Please design the cable wheel of a car's throttle, which is made as an upper and a lower half; we need 100,000 of each a year. The accelerator cable, 1.5 mm thick with a 6 mm barrel on its end, must pull 30 to 40 mm while the wheel turns 85 degrees. A stamped pedal puts 125 N in it.

The barrel lies parallel to the wheel's axis. It has to go in from below once the wheel is on the engine, and must stay in when the cable goes slack. The wheel sits on an M6 thread, between the flat underside of a steel lever above and an M6 nut below, and drives that lever without play. It works under the bonnet, in road spray, from −40 to 120 °C.

A stroke of 30 to 40 mm over 1.48 rad asks for a cable radius between 20 and 27 mm. I take 23 mm, which gives 34 mm.

Two shallow pressings in 1.21 mm DC01, zinc plated, make the groove without any turning. Their hubs are dished the same way and nest, so both can be spot welded flat against the lever. Further out the webs meet to form the groove's root, then the cheeks flare to about 3.5 mm apart at the 56 mm rim, which guides a slack cable back in.

Each half has a 6.3 mm hole for the barrel, centred on the cable's own radius so that the pull does not tip it. Only the lower half has a 2.2 mm slot from that hole to the rim. The cable enters there and swings round between the cheeks, which then hold it. The centre hole is 6.2 mm, to clear the thread.

The model, in FreeCAD:

```python
"""Drum half."""

import FreeCAD as App
import Part
from FreeCAD import Vector

DRUM, DRUM_HOLE, DRUM_HUB, DRUM_RISE, DRUM_ROOT, DRUM_T, DRUM_BEND = 56, 6.2, 15.3, 1.9, 21.5, 1.21, 2.5
BARREL = 6.3
CABLE_R = 23


def strip(path, thickness, radius):
    """The section of a sheet whose middle runs along the path, with inside bend radii."""
    points = [Vector(x, 0, z) for x, z in path]
    normals = [Vector(p.z - q.z, 0, q.x - p.x).normalize() for p, q in zip(points, points[1:])]

    def bends(offset):
        """Start, middle and end of each bend's arc, on the face at this offset from the middle."""
        arcs = []
        for p, a, b in zip(points[1:], normals, normals[1:]):
            turn = 1 if a.cross(b).y < 0 else -1
            r = turn * (radius + thickness / 2)
            centre = p + (a + b) * (r / (1 + a.dot(b)))
            arcs.append([centre - n * (r - offset) for n in (a, (a + b).normalize(), b)])
        return arcs

    half = thickness / 2
    first, last = normals[0] * half, normals[-1] * half
    stops = [[points[0] - first]] + bends(-half) + [[points[-1] - last], [points[-1] + last]]
    stops += [arc[::-1] for arc in reversed(bends(half))] + [[points[0] + first]]
    edges = []
    for stop, after in zip(stops, stops[1:] + stops[:1]):
        if len(stop) == 3:
            edges.append(Part.Arc(*stop).toShape())
        edges.append(Part.LineSegment(stop[-1], after[0]).toShape())
    return Part.Face(Part.Wire(edges))


def drum_section():
    """The upper half: a hub that nests against the lever, the groove's root, and a cheek that stands off the cable."""
    z, hub = DRUM_T / 2, DRUM_HUB + 0.25
    path = [(DRUM_HOLE / 2, z + DRUM_RISE), (hub, z + DRUM_RISE), (hub + 3.3, z), (DRUM_ROOT, z), (DRUM_ROOT + 1.8, z + 1.05), (DRUM / 2 + 4, z + 2.4)]
    return strip(path, DRUM_T, DRUM_BEND)


drum = drum_section().revolve(Vector(0, 0, 0), Vector(0, 0, 1), 360)
drum = drum.common(Part.makeCylinder(DRUM / 2, 20, Vector(0, 0, -10)))
drum = drum.cut(Part.makeCylinder(BARREL / 2, 20, Vector(0, CABLE_R, -10)))

result = drum
Part.show(result)
```
